When a range hood's fan stops, cold air must not come back down its duct. Two equal flaps, one each side of a cross bar, close the round vertical outlet. Positions are from the outlet's axis and the top of its ledge.

- Bore above the ledge: 71.7 mm radius. Ledge opening: 68.5 mm radius.
- Cross bar: 2 mm thick on the outlet's centreline, standing 13 mm above the ledge.
- Bearings: 2.8 mm holes through the bore wall, 2.7 mm to each side of the centreline and 1.5 mm above the ledge.
- Opens on the fan's air at 20 Pa or less; closes by its own weight from any position.
- Fits by hand into the finished outlet, without tools or loose pins.
- Warm, greasy air; flame-retardant.
- 60,000 a year, two per hood.

Weight both closes the flap and resists the fan, so thickness is the main choice. At 1.5 mm in flame-retardant polypropylene it needs about 16 Pa to lift (1,000 kg/m³ x 9.81 x 0.0015 m, plus a tenth because the ledge covers its rim). That also puts its underside on the ledge when the hinge is 1.5 mm above it.

The flap is just under a half disc of 70.9 mm radius. It clears the bore by 0.8 mm and overlaps the ledge by 2.4 mm. Hinge pins of 2.4 mm are moulded on and enter the wall about 2 mm at each end. Polypropylene bends enough for the flap to be bowed and sprung into its holes.

A flap that reached upright could stay open. A 2.2 mm high peg near the hinge meets the cross bar at 85 degrees, so weight always pulls the flap back.

The part in CadQuery (millimetres):

```python
"""Outlet flap. About its hinge, lying shut. It is bowed to spring its pins into the collar; its peg meets the cross bar short of upright, so that it falls shut."""

from math import cos, radians, sin, sqrt, tan
import cadquery as cq

DRAFT = 1
WALL = 2  # thickness of the outlet's cross bar
COLLAR_D = 149.4
BORE_R = COLLAR_D / 2 - 3
FLAP_T, FLAP_Y, FLAP_PIN, FLAP_OPEN = 1.5, 2.7, 2.4, 85
LEAN = tan(radians(DRAFT))


def boss(d, height):
    return cq.Workplane(obj=cq.Solid.makeCone(d / 2 + height * LEAN, d / 2, height))


peg_y, peg_d, lean = 7, 2, radians(FLAP_OPEN)
peg_h = (FLAP_Y - WALL / 2 + (peg_y - peg_d / 2) * cos(lean)) / sin(lean)

flap_r = BORE_R - 0.8
half_chord = sqrt(flap_r**2 - FLAP_Y**2)
pin_end = BORE_R + 2

flap = (
    cq.Workplane("XY")
    .moveTo(-half_chord, 0)
    .threePointArc((0, flap_r - FLAP_Y), (half_chord, 0))
    .close()
    .extrude(-FLAP_T)
)
pins = (
    cq.Workplane("YZ", origin=(-pin_end, 0, 0))
    .circle(FLAP_PIN / 2)
    .extrude(2 * pin_end)
)
peg = boss(peg_d, peg_h).translate((0, peg_y, 0))

result = flap.union(pins).union(peg)
```
